A vehicle's axle stub drives this gear, which drives an idler inside an oil-filled box. Datum: midway between its two bearings, plus toward the wheel; mm.

- Ball bearings 40×18 start at ±15.3. Inner rings are 52.6 outside, outer rings 69 inside. The plus bearing slides off whenever the box is opened.
- Seals for a 40 journal lie at −34 to −41 and at 38.5 to 45.5.
- Idler: 17 teeth, module 4, 14.5° hob, shift 0.75, teeth 0.35 over basic thickness, from −14 to 12; centres 73.34, equal speed, backlash about 0.4.
- Stub: spline ANSI B92.1 24/48, 26 teeth, entering from the minus end; its shoulder bears at −44.
- A sleeve nut clamps the stub from the plus end: 30 diameter, 28 long, with a 60° cone up to 35.6.
- Torque both ways: 280 N m lasting, 1,500 N m peak.
- Needed: 4,800 a year.

Equal speed means 17 teeth. A 14.5° hob would undercut so few, so the teeth are shifted by 0.65, which gives 81.2 mm over the tips. The peak puts 1,500/0.0367 = 41 kN on them, which calls for 16MnCr5, carburised to 60 HRC.

The gear is turned from bar with both journals in one piece, broached right through, hobbed, and ground on the journals. The minus journal is 40.012 mm for a press fit. The plus one is 39.97 mm, so that its bearing slides off. Both run 3 mm past their seals with a tapered lead-in.

Shoulders of 58 and 50 mm stay below the 63.2 mm tooth root, so the hob runs out freely, and they touch only the inner rings. The larger one marks the wheel side.

The plus end is bored 32 mm wide and 32 mm deep for the sleeve nut, with a matching cone at its mouth. That leaves a wall of only 4 mm under the journal.

The part in CadQuery (millimetres):

```python
"""Input gear."""

from math import acos, cos, pi, radians, sin, tan
import cadquery as cq

MODULE, PRESSURE_ANGLE = 4, 14.5
INPUT_TEETH = 17
INPUT_SHIFT = 0.65
FULLER = 0.35  # over the basic tooth thickness, from a long-addendum hob; the flanks stay as hobbed, with no gear grinder at hand
TOOTH_EDGE = 0.6  # chamfer at the ends of the tips
INPUT_FACE = 28
GEAR_MID = -7  # from the split face of the case
GEAR_BACK = -14  # from that middle to the back of all three gears' teeth
HUB_WIDTH = 30  # over the shoulders
INPUT_HUB_D = 58
INPUT_BACK_HUB_D = 50  # the larger shoulder goes toward the lid
EDGE, ROOT = 1, 0.8  # chamfer on turned corners, and radius at the foot of a shoulder
INPUT_NOSE = 48.5  # from the middle of the gear
SEAL_LEAD = (1.6, 3)  # deep, long: DIN 3760's lead-in on both ends of the input gear
NUT_BORE, NUT_MOUTH, NUT_SEAT_ANGLE = 32, 35, 30  # the axle nut seats in the mouth's cone
NUT_BORE_DEPTH, STUB_BORE_DEPTH = 32, 14  # room for the axle nut and for the CV stub's neck
AXLE_BORE = (25.4 / 24, 26, 30, 26.5, 29.4, 0.07)  # ANSI B92.1 24/48, fillet root, side fit, for the vehicle's CV stub
BALL = (40, 80, 18)  # 6208-2RS
SHAFT_TIGHT = 0.012
SLIP = 0.03
CASE_T = 48


def polar(r, angle):
    return r * cos(angle), r * sin(angle)


def involute(angle):
    return tan(angle) - angle


INPUT_TAIL = CASE_T + GEAR_MID + SEAL_LEAD[1]  # its lead-in stands clear of the seal's dust lip
PRESS_JOURNAL = BALL[0] + SHAFT_TIGHT
SLIP_JOURNAL = BALL[0] - SLIP


def tip_d(module, teeth, shift=0):
    return module * (teeth + 2 + 2 * shift)


def half_tooth(r, module, teeth, shift, angle, fuller):
    """Half the angle that an involute tooth takes up at radius r."""
    a = radians(angle)
    roll = acos(min(1, module * teeth / 2 * cos(a) / r))
    return (pi / 2 + 2 * shift * tan(a) + fuller / module) / teeth + involute(a) - involute(roll)


def tooth_gap(module, teeth, shift, angle=PRESSURE_ANGLE, fuller=FULLER):
    """One gap of a hobbed wheel, on +X."""  # without the radius that the hob leaves at the root
    tip = tip_d(module, teeth, shift) / 2
    radii = [tip + module * k for k in (-2.25, -1.9, -1.5, -1, -0.5, 0.05)]
    left = [polar(r, pi / teeth - half_tooth(r, module, teeth, shift, angle, fuller)) for r in radii]
    right = [(x, -y) for x, y in reversed(left)]
    return (
        cq.Workplane("XY", origin=(0, 0, -INPUT_FACE))
        .moveTo(*left[0])
        .spline(left[1:], includeCurrent=True)
        .lineTo(tip + module, 0)
        .lineTo(*right[0])
        .spline(right[1:], includeCurrent=True)
        .close()
        .extrude(2 * INPUT_FACE)
    )


def spline_bore(module, teeth, angle, minor, major, play):
    """The corners of a broached bore, with room for a shaft's tooth on +X."""
    flank = [(d / 2, half_tooth(d / 2, module, teeth, 0, angle, play)) for d in (minor, module * teeth, major)]
    groove = [(r, -a) for r, a in flank] + flank[::-1]
    return [polar(r, a + 2 * pi * k / teeth) for k in range(teeth) for r, a in groove]


def gear_rim(hub_d, tip, face, back_hub_d=0):
    sides = ((hub_d, GEAR_BACK + face), (back_hub_d or hub_d, -GEAR_BACK))
    front, back = ([(d / 2, HUB_WIDTH / 2), (d / 2, z), (tip / 2 - TOOTH_EDGE, z), (tip / 2, z - TOOTH_EDGE)] for d, z in sides)
    return front + flipped(back)


def journal(d, end, shoulder, lead=(EDGE / 2, EDGE)):
    return [(d / 2 - lead[0], end), (d / 2, end - lead[1]), (d / 2, shoulder)]


def counterbore(end, depth, mouth):
    """Room in an end of the input gear, with a cone that leads into the spline."""
    r, minor = NUT_BORE / 2, AXLE_BORE[3] / 2 - EDGE / 2
    return [(mouth / 2, end), (r, end - (mouth / 2 - r) / tan(radians(NUT_SEAT_ANGLE))), (r, end - depth), (minor, end - depth - r + minor)]


def flipped(profile):
    return [(r, -z) for r, z in reversed(profile)]


def solid_of(profile):
    """A profile filled to the axis."""
    return (
        cq.Workplane("XZ")
        .polyline([(0, profile[0][1]), *profile, (0, profile[-1][1])])
        .close()
        .revolve(360, (0, 0, 0), (0, 1, 0))
    )


INPUT_PROFILE = [  # the lid slides off the nose, which is hard and ground and runs oiled in its ring
    *journal(SLIP_JOURNAL, INPUT_NOSE, HUB_WIDTH / 2, SEAL_LEAD),
    *gear_rim(INPUT_HUB_D, tip_d(MODULE, INPUT_TEETH, INPUT_SHIFT), INPUT_FACE, INPUT_BACK_HUB_D),
    *flipped(journal(PRESS_JOURNAL, INPUT_TAIL, HUB_WIDTH / 2, SEAL_LEAD))]
INPUT_FEET = [  # radius and height of each shoulder's foot
    (SLIP_JOURNAL / 2, HUB_WIDTH / 2),
    (INPUT_HUB_D / 2, GEAR_BACK + INPUT_FACE),
    (INPUT_BACK_HUB_D / 2, GEAR_BACK),
    (PRESS_JOURNAL / 2, -HUB_WIDTH / 2)]
NUT_ROOM = counterbore(INPUT_NOSE, NUT_BORE_DEPTH, NUT_MOUTH)
STUB_ROOM = flipped(counterbore(INPUT_TAIL, STUB_BORE_DEPTH, NUT_BORE + EDGE))  # the CV joint's shoulder bears on the tail's end


def is_foot(edge):
    return edge.geomType() == "CIRCLE" and any(
        abs(edge.radius() - r) < 1e-3 and abs(edge.Center().z - z) < 1e-3 for r, z in INPUT_FEET)


bore = cq.Workplane("XY").polyline(spline_bore(*AXLE_BORE)).close().extrude(INPUT_NOSE, both=True)
gap = tooth_gap(MODULE, INPUT_TEETH, INPUT_SHIFT).val()
gaps = (
    cq.Workplane("XY")
    .polarArray(0, 180 / INPUT_TEETH, 360, INPUT_TEETH)
    .eachpoint(lambda loc: gap.moved(loc), True)
)

result = (
    solid_of(INPUT_PROFILE)
    .edges()
    .filter(is_foot)
    .fillet(ROOT)
    .cut(solid_of(NUT_ROOM))
    .cut(solid_of(STUB_ROOM))
    .cut(bore)
    .cut(gaps)
)
```
